- Carries a rod antenna under one arm of a drone.
- The arm is a thin aluminium tube, 30 mm outside. It has a 3.8 mm hole through top and bottom at the antenna's place, for the coaxial lead with its MMCX plug on.
- The antenna is 4 mm thick at its root, 136 mm long and weighs 5 g. It points straight down from the tube, its root 17 mm below the tube's axis.
- The shop keeps M3 x 18 screws and lock nuts in stock.
- The arm shakes with the rotor and is folded at every change of site; rain, -10 to 55 °C.
- 100 a year.

The tube already has the lead's holes, and more holes would weaken it, so I clamp round it. The band is 18 mm wide and 3 mm thick, with a bore of 30.1 mm.

It is split at the top by a 1.5 mm slot between two lugs. The M3 screw crosses them 21.5 mm above the axis, clear of the tube, and its 12 mm grip leaves thread for the lock nut. With the split opposite the antenna, the antenna's socket stays whole. But the split lies right over the tube's upper 3.8 mm hole, and rain would run through it into the arm. So I have that hole closed with a dab of neutral silicone, wiped flush and left to set before the collar slides on, as the band has only 0.05 mm of room round the tube.

Below, a 9 mm stem reaches 24 mm from the axis. Its 4.1 mm socket starts at 17 mm, so 7 mm of the antenna's root is held and can be glued. A 3.8 mm way runs on up to the tube's lower hole, and the lead never comes outside. The way is as wide as the hole that the tube has for the plug; if it were only 0.2 mm narrower, the plug might stick in it. It is drilled to that size after printing, as powder leaves small holes tight. The same drill, stood in the way and the tube's lower hole, lines the collar up while the screw is tightened. The socket is drilled out to its 4.1 mm as well, since the root has only 0.1 mm of play in it, but no deeper than 7 mm, as the root stops on the small step to the way.

Band, lugs and stem point in three directions. Printing in PA12 powder makes them as one piece, and 100 a year would never repay a mould.

CAD program (build123d, mm):

```python
"""Antenna collar."""

from build123d import *

TUBE_D = 30
COLLAR_W = 18
ROD_HOLE = 3.8  # in the tube and the stem, for the antenna's MMCX plug
CLEAR = {3: 3.4, 4: 4.5}  # clearance holes
X, Y, Z = Vector(1, 0, 0), Vector(0, 1, 0), Vector(0, 0, 1)
CUT = Mode.SUBTRACT
SIDE_VIEW = Plane.XZ  # x and z; its normal is -y


def outline(points, plane=Plane.XY, radius=0):
    """A sketch through corners (x, y) or (x, y, radius)."""
    area = sum(a[0] * b[1] - a[1] * b[0] for a, b in zip(points, [*points[1:], points[0]]))
    with BuildSketch(plane) as sketch:
        Polygon(*[p[:2] for p in (points if area > 0 else points[::-1])], align=None)
        for p in points:
            if r := p[2] if len(p) > 2 else radius:
                fillet(sketch.vertices().sort_by_distance((p[0], p[1], 0))[0], r)
    return sketch.sketch


def oblong(u0, u1, v0, v1, plane=Plane.XY, radius=0):
    return outline([(u0, v0), (u1, v0), (u1, v1), (u0, v1)], plane, radius)


def slab(x0, x1, y0, y1, z0, z1, mode=Mode.ADD, radius=0):
    extrude(oblong(x0, x1, y0, y1, Plane.XY.offset(z0), radius), z1 - z0, mode=mode)


def rod(at, along, d, length, mode=Mode.ADD):
    """A cylinder from a point, or one from each of a list of points."""
    with Locations(*[Plane(p, z_dir=along) for p in (at if isinstance(at, list) else [at])]):
        Cylinder(d / 2, length, align=(Align.CENTER, Align.CENTER, Align.MIN), mode=mode)


def hole(at, along, d, depth):
    rod(at, along, d, depth, CUT)


with BuildPart() as collar:
    rod((-COLLAR_W / 2, 0, 0), X, TUBE_D + 6, COLLAR_W)
    extrude(oblong(-COLLAR_W / 2, COLLAR_W / 2, 10, 26, SIDE_VIEW, 3), 6, both=True)
    rod((0, 0, 0), -Z, 9, 24)
    hole((-COLLAR_W / 2, 0, 0), X, TUBE_D + 0.1, COLLAR_W)
    slab(-COLLAR_W, COLLAR_W, -0.75, 0.75, 0, 30, CUT)  # over the tube's upper hole, which is closed with silicone first
    hole((0, -10, 21.5), Y, CLEAR[3], 20)
    hole((0, 0, 0), -Z, ROD_HOLE, 24)
    hole((0, 0, -17), -Z, 4.1, 8)

result = collar.part
```
